Design the guard round four 63.5 mm propellers of a small drone. Their upright axes are at (±39.6, ±39.6) mm from the centre, nose to +y; air enters from above.

Seven metal standoffs rise from its top face, z = 0: four on the x and y axes, 27.7 mm out, and three at (±9.6, 66.7) and (0, -59). Below z = 0 each has a hexagon, 4.5 mm across flats and 1 mm deep, then a round end: 3.5 mm down to z = -7.8 on the first four, 3 mm down to z = -4.3 on the others. M2 screws with 3.8 mm heads enter from below, on the first four through a plate whose upper face is at z = -8.

A 29 mm square board sits in the middle, flat sides towards the propellers. Thrust goes elsewhere, but a 25 N knock on the rim should not reach a propeller. Stay light and within 175 mm square. 2,000 a year.

Four rings and seven sockets in one light piece, 2,000 times a year, justify an injection mould. The plastic is ABS with 20% glass fibre, for stiffness. Walls are about 1.6 mm with 1 degree of draft, and everything pulls straight up and down.

Each throat is 65.5 mm, which leaves 1 mm round the propeller, and opens upwards through a 5 mm radius into a 77.6 mm lip. Neighbouring lips stay 1.6 mm apart. They come to 17.2 mm from the centre, clear of the board's flat sides at 14.5 mm. Side bridges, a nose bar, a tail bar and four ribbed inner webs tie the rings together.

The bosses have hexagon sockets, so the standoffs cannot turn. They are 8 mm deep round the middle and 4.5 mm at nose and tail, 0.2 mm more than the round ends, so a screw clamps the plastic before it stops on metal.

The rings have no spokes. I estimate that in plain ABS the gap closes at about 26 N in front but 15 N at the rear, short of the 25 N asked. The force grows with the plastic's modulus: the glass-filled ABS, at least 4.5 GPa against about 2.3 GPa, brings the rear to 15 x 4.5 / 2.3 = 29 N in the same shape. It is about an eighth heavier than plain ABS, less tough and shrinks less, so try hard knocks on a sample and settle the grade before the mould is cut.

The model, in build123d:

```python
"""Guard, moulded in ABS with 20% glass fibre, at least 4.5 GPa. Here z = 0 is its underside; the top face, the brief's z = 0, lies at z = 8."""

from math import atan2, cos, degrees, hypot, radians, sin, tan
from build123d import *

WHEELBASE = 112
MOTOR = round(WHEELBASE / 2 * cos(radians(45)), 1)  # x and y of the rotor axes
POST_R = 27.7  # four standoffs round the bay
NOSE_X, NOSE_Y = 9.6, 66.7
TAIL_Y = -59
MOTORS = [(MOTOR, MOTOR), (-MOTOR, MOTOR), (-MOTOR, -MOTOR), (MOTOR, -MOTOR)]
SIDE_POSTS = [(POST_R, 0), (-POST_R, 0)]
SPINE_POSTS = [(0, POST_R), (0, -POST_R)]
NOSE_POSTS = [(NOSE_X, NOSE_Y), (-NOSE_X, NOSE_Y)]
TAIL_POST = (0, TAIL_Y)
BAY_POSTS = SIDE_POSTS + SPINE_POSTS
END_POSTS = NOSE_POSTS + [TAIL_POST]
GUARD_H = 8
GUARD_WALL, DRAFT = 1.6, 1
THROAT_D, LIP_D, FLARE_R = 65.5, 77.6, 5  # 1 mm round a 63.5 mm propeller
RIB_T, RIM_BLEND, DECK_BLEND, LIP_RUN_OUT = 1.3, 5, 0.7, 0.2
BRIDGE_X, BRIDGE_T, BRIDGE_R = 58.6, 2.1, 37
WEB_FROM, WEB_TO, WEB_SPAN = 24.4, 31.2, 17
BAY_BOSS_D, END_BOSS_D, END_SEAT_D, END_BAR_H = 6.2, 5.4, 7, 4.5
NOSE_BAR_BACK, NOSE_BAR_FRONT, NOSE_BAR_R, NOSE_BAR_SPAN = 65.6, 70, 200, 46
TAIL_BAR_W, TAIL_BAR_R = 5, 50
POST_D = 3.5
COLLAR_AF, COLLAR_T, BAY_SPIGOT_D, END_SPIGOT_D = 4.5, 1, POST_D, 3
SOCKET_PLAY = 0.1
NIP = 0.04


def left_and_right(points):
    return points + [(-x, *rest) for x, *rest in points]


HANGING = (Align.CENTER, Align.CENTER, Align.MAX)


def duct_core(throat_r, lean, flare_r, top):
    """A solid bell mouth: a drafted throat that opens through a radius into the plane at that height."""
    with BuildPart(mode=Mode.PRIVATE) as core:
        with BuildSketch(Plane.XZ):
            with BuildLine():
                rise = top - flare_r * (1 - sin(radians(lean)))
                knee = (throat_r + rise * tan(radians(lean)), rise)
                Polyline(knee, (throat_r, 0), (0, 0), (0, top), (knee[0] + flare_r * cos(radians(lean)), top))
                RadiusArc(knee, (knee[0] + flare_r * cos(radians(lean)), top), flare_r)
            make_face()
        revolve(axis=Axis.Z)
    return core.part


def duct_bore():
    return duct_core(THROAT_D / 2, DRAFT, FLARE_R, GUARD_H)


def bowed_rib(centre, radius, thickness, height, towards):
    """A drafted wall under the deck, bowed about centre from that radius outward; it ends inside the two rings that it joins."""
    aim = degrees(atan2(-centre[1], -centre[0]))
    half = abs(Vector(centre).get_angle(Vector(centre) - Vector(towards)))
    lean = height * tan(radians(DRAFT))
    deck = GUARD_H - GUARD_WALL
    with BuildPart(mode=Mode.PRIVATE) as rib:
        with BuildSketch(Plane.XZ.rotated((0, 0, aim - half))):
            Polygon((radius, deck), (radius + lean, GUARD_H - height), (radius + thickness - lean, GUARD_H - height),
                    (radius + thickness, deck), align=None)
        revolve(axis=Axis.Z, revolution_arc=2 * half)
    return Pos(centre) * rib.part


def collar_turn(post):
    """A collar's flats lie along the web or bar that it stands in."""
    return 90 if post in SIDE_POSTS else 0


def post_socket(spigot_d, height):
    """The room for a standoff's collar and spigot, drafted from the deck down."""
    r, deep = (spigot_d + SOCKET_PLAY) / 2, COLLAR_T - NIP
    with BuildPart(mode=Mode.PRIVATE) as socket:
        Cone(r, r + height * tan(radians(DRAFT / 2)), height, align=HANGING)
        with BuildSketch(Plane.XY.offset(-deep)):
            RegularPolygon((COLLAR_AF + SOCKET_PLAY) / 2, 6, major_radius=False)
        extrude(amount=deep, taper=-DRAFT)
    return socket.part


def post_sockets():
    bay, end = post_socket(BAY_SPIGOT_D, GUARD_H), post_socket(END_SPIGOT_D, END_BAR_H)
    return [Location((*at, GUARD_H), collar_turn(at)) * (bay if at in BAY_POSTS else end) for at in BAY_POSTS + END_POSTS]


deck = GUARD_H - GUARD_WALL
side_centre = (BRIDGE_X + BRIDGE_T + BRIDGE_R, 0)
nose_centre = (0, NOSE_BAR_FRONT + NOSE_BAR_R)
tail_centre = (0, TAIL_Y - TAIL_BAR_W / 2 - TAIL_BAR_R)
ring = duct_core(THROAT_D / 2 + GUARD_WALL, DRAFT, FLARE_R - GUARD_WALL + LIP_RUN_OUT, deck + LIP_RUN_OUT)
bore, sockets = duct_bore(), post_sockets()
bridge = bowed_rib(side_centre, BRIDGE_R, BRIDGE_T, GUARD_H, MOTORS[0])
ribs = [bridge, Rot(0, 0, 180) * bridge,
        bowed_rib(nose_centre, NOSE_BAR_R, RIB_T, END_BAR_H, MOTORS[0]),
        bowed_rib(tail_centre, TAIL_BAR_R, RIB_T, END_BAR_H, MOTORS[3]),
        bowed_rib(tail_centre, TAIL_BAR_R + TAIL_BAR_W - RIB_T, RIB_T, END_BAR_H, MOTORS[3])]
with BuildPart() as guard:
    # The deck: four lips, tied by the side bridges, the nose and tail bars and four inner webs
    with BuildSketch(Plane.XY.offset(deck)) as plan:
        with Locations(left_and_right([side_centre])):
            Circle(BRIDGE_R + BRIDGE_T)
            Circle(BRIDGE_R, mode=Mode.SUBTRACT)
        with Locations(tail_centre):
            Circle(TAIL_BAR_R + TAIL_BAR_W)
            Circle(TAIL_BAR_R, mode=Mode.SUBTRACT)
        with Locations((0, NOSE_BAR_BACK)):
            Rectangle(NOSE_BAR_SPAN, MOTOR, align=(Align.CENTER, Align.MIN))
        with Locations(nose_centre):
            Circle(NOSE_BAR_R, mode=Mode.SUBTRACT)
        Circle(hypot(MOTOR, NOSE_Y), mode=Mode.INTERSECT)
        with PolarLocations((WEB_FROM + WEB_TO) / 2, 4):
            Rectangle(WEB_TO - WEB_FROM, WEB_SPAN)
        with Locations(MOTORS):
            Circle(LIP_D / 2)
        joints = plan.vertices().filter_by(lambda v: min(abs(v.X), abs(v.Y)) < NOSE_BAR_SPAN / 2)
        outside = joints.filter_by(lambda v: abs(v.X) > BRIDGE_X + BRIDGE_T or not TAIL_Y < v.Y < NOSE_BAR_FRONT)
        inside = [v.center() for v in joints - outside]
        fillet(outside, RIM_BLEND)
        fillet([plan.vertices().sort_by_distance(at)[0] for at in inside], DECK_BLEND)
        with Locations(END_POSTS):
            Circle(END_SEAT_D / 2)
    extrude(amount=GUARD_WALL)
    with Locations(MOTORS):
        add(ring)
    add(ribs)
    # Straight ribs and screw bosses under the deck
    with BuildSketch(Plane.XY.offset(deck)):
        for at in (POST_R, WEB_TO - RIB_T / 2):
            with PolarLocations(at, 4):
                Rectangle(RIB_T, WEB_SPAN)
    extrude(amount=-deck, taper=DRAFT)
    with BuildSketch(Plane.XY.offset(deck)):
        with Locations((0, NOSE_BAR_BACK + RIB_T / 2)):
            Rectangle(NOSE_BAR_SPAN, RIB_T)
    extrude(amount=GUARD_WALL - END_BAR_H, taper=DRAFT)
    for posts, d, height in ((BAY_POSTS, BAY_BOSS_D, deck), (END_POSTS, END_BOSS_D, END_BAR_H - GUARD_WALL)):
        with Locations([(x, y, deck) for x, y in posts]):
            Cone(d / 2 - height * tan(radians(DRAFT)), d / 2, height, align=HANGING)
    with Locations(MOTORS):
        add(bore, mode=Mode.SUBTRACT)
    add(sockets, mode=Mode.SUBTRACT)

result = guard.part
```
